- Closes the first stage of a two-piston air cylinder and houses the second piston. The cylinder frees a router spindle's tool.
- z = 0 is the barrel's rear face; z runs rearward.
- Barrel: 120 mm outside, 98 mm bore. Its air inlet opens into the bore from z = −16 to −12 and must stay free.
- Rear piston: 19.85 mm stem running forward to the front piston; 98 mm rim, 11 mm thick, whose front face travels from z = 13 to 3.
- Cap: seats at z = 32, with a 97.9 mm spigot reaching in to z = 24.
- Six M6 bolts pass through everything on a 109 mm circle.
- A cable tie mount for the fan's lead sits on the outside at z = 14, 111° from the x axis toward y. Its M3 screw reaches 4.5 mm into the wall.
- O-rings are 3 mm thick: 92.5 mm inside for the bores, 19.5 mm for the stem.
- Pressure: up to 6 bar ahead of the dividing wall and behind the rear piston. The space between wall and piston must breathe, in air full of fine wood dust.
- Make 1,500 a year.

Wall and cylinder are one turned piece of 6061-T6, which saves a joint and a seal.

A 97.9 mm spigot enters the barrel by 10 mm, ending 2 mm short of the air inlet. It carries one O-ring outside for the barrel and one inside for the stem, both at mid-length. With the 2 mm floor behind it, the stem gets a 12 mm long bore.

The chamber is 30 mm deep: 8 mm of cap spigot, 11 mm of piston, 10 mm of stroke and 1 mm spare, so the piston never strikes the floor.

Air on the spigot pushes with 7,229 mm² × 0.6 MPa = 4.3 kN. The 2 mm floor joins it to the outer wall, where shear is 4,300 / (π × 98 × 2) = 7 MPa.

Each stroke moves 72 cm³ in or out ahead of the piston. It goes through a 2.5 mm hole with an M5 thread for a filter, which keeps dust off the honed, hard-anodised bore. The chamber's mouth widens to 99.4 mm to lead the O-rings in.

The part in OpenSCAD (millimetres):

```openscad
// Second stage.

$fn = 96;
eps = 0.01;

NOSE_AT = 9;
NOSE_L = 96;
FLANGE_T = 11;
BODY_AT = NOSE_AT + NOSE_L + FLANGE_T;
BODY_L = 220;
SEAT_AT = BODY_AT + BODY_L;
SEAT_T = 10;
SLIDE_PLAY = 0.1;
CYLINDER_D = 120;
PISTON_D = 98;
PISTON_PLAY = 0.15;
STEM_D = 20;
TIE_PCD = 109;
CATCH_AT = SEAT_AT + SEAT_T;
CATCH_T = 7;
BARREL_AT = CATCH_AT + CATCH_T;
BARREL_L = 75;
STAGE_AT = BARREL_AT + BARREL_L;
STAGE_L = 32;
STAGE_SPIGOT = 10;
STAGE_FLOOR = 2;
SEAL_GROOVE_W = 4.15;
SEAL_GROOVE_DEPTH = 2.65;
STEM_GROOVE_D = STEM_D - PISTON_PLAY + 2 * SEAL_GROOVE_DEPTH;
MOUNT_ANGLE = 69;
FAN_TIES_AT = [390, 442];
FILTER_THREAD_D = 5;
FILTER_THREAD_PITCH = 0.8;
POINT = tan(31) / 2;  // length of a drill's point for each mm of its diameter
BEVEL = 0.5;

module ring_of(pcd, count, start = 0) {
    for (k = [0 : count - 1])
        rotate([0, 0, start + 360 * k / count])
            translate([pcd / 2, 0, 0])
                children();
}

module on_side(angle, radius, z) {
    rotate([0, 0, angle])
        translate([radius, 0, z])
            rotate([0, 90, 0])
                children();
}

module bore(d, z0, z1) {
    translate([0, 0, z0])
        cylinder(d = d, h = z1 - z0);
}

// Revolves a half section whose corners are [diameter, z].
module turned(corners) {
    rotate_extrude($fn = 240)
        polygon([for (c = corners) [c[0] / 2, c[1]]]);
}

// A drilled hole that goes down from z = 0; a pitch makes it a threaded one.
module drill(d, depth, pitch = 0) {
    core = d - pitch;
    deep = depth + 3 * pitch;
    bore(core, -deep, eps);
    if (pitch > 0)
        bore(d, -depth, eps);
    translate([0, 0, -deep - core * POINT])
        cylinder(d1 = 0, d2 = core, h = core * POINT);
}

module groove(outer, inner, z0, width) {
    turned([[inner, z0], [outer, z0], [outer, z0 + width], [inner, z0 + width]]);
}

module piston_seal_groove(middle) {
    groove(PISTON_D, PISTON_D - 2 * SEAL_GROOVE_DEPTH, middle - SEAL_GROOVE_W / 2, SEAL_GROOVE_W);
}

// A cylinder's bore, with a lead-in for the O-rings.
module piston_bore(floor_z, mouth) {
    turned([
        [0, floor_z],
        [PISTON_D, floor_z],
        [PISTON_D, mouth - 1.8],
        [PISTON_D + 1.4, mouth],
        [PISTON_D + 1.4, mouth + eps],
        [0, mouth + eps]
    ]);
}

module stage_blank() {
    spigot_d = PISTON_D - SLIDE_PLAY;
    turned([
        [0, -STAGE_SPIGOT],
        [spigot_d - 2 * BEVEL, -STAGE_SPIGOT],
        [spigot_d, -STAGE_SPIGOT + BEVEL],
        [spigot_d, 0],
        [CYLINDER_D - 2 * BEVEL, 0],
        [CYLINDER_D, BEVEL],
        [CYLINDER_D, STAGE_L - BEVEL],
        [CYLINDER_D - 2 * BEVEL, STAGE_L],
        [0, STAGE_L]
    ]);
}

module stage_holes() {
    // tie bolts
    translate([0, 0, STAGE_L])
        ring_of(TIE_PCD, 6)
            drill(6.6, STAGE_L + 1);

    // filter and breather
    on_side(210, CYLINDER_D / 2, STAGE_FLOOR + 2.5) {
        drill(FILTER_THREAD_D, 5.3, FILTER_THREAD_PITCH);
        drill(2.5, 12);
    }

    // tie mount
    on_side(180 - MOUNT_ANGLE, CYLINDER_D / 2, FAN_TIES_AT[1] - STAGE_AT)
        drill(3, 5.6, 0.5);
}

module stage() {
    difference() {
        stage_blank();
        piston_bore(STAGE_FLOOR, STAGE_L);
        bore(STEM_D, -STAGE_SPIGOT - eps, STAGE_FLOOR + eps);
        piston_seal_groove(-STAGE_SPIGOT / 2);
        bore(STEM_GROOVE_D, -(STAGE_SPIGOT + SEAL_GROOVE_W) / 2, -(STAGE_SPIGOT - SEAL_GROOVE_W) / 2);
        stage_holes();
    }
}

stage();
```
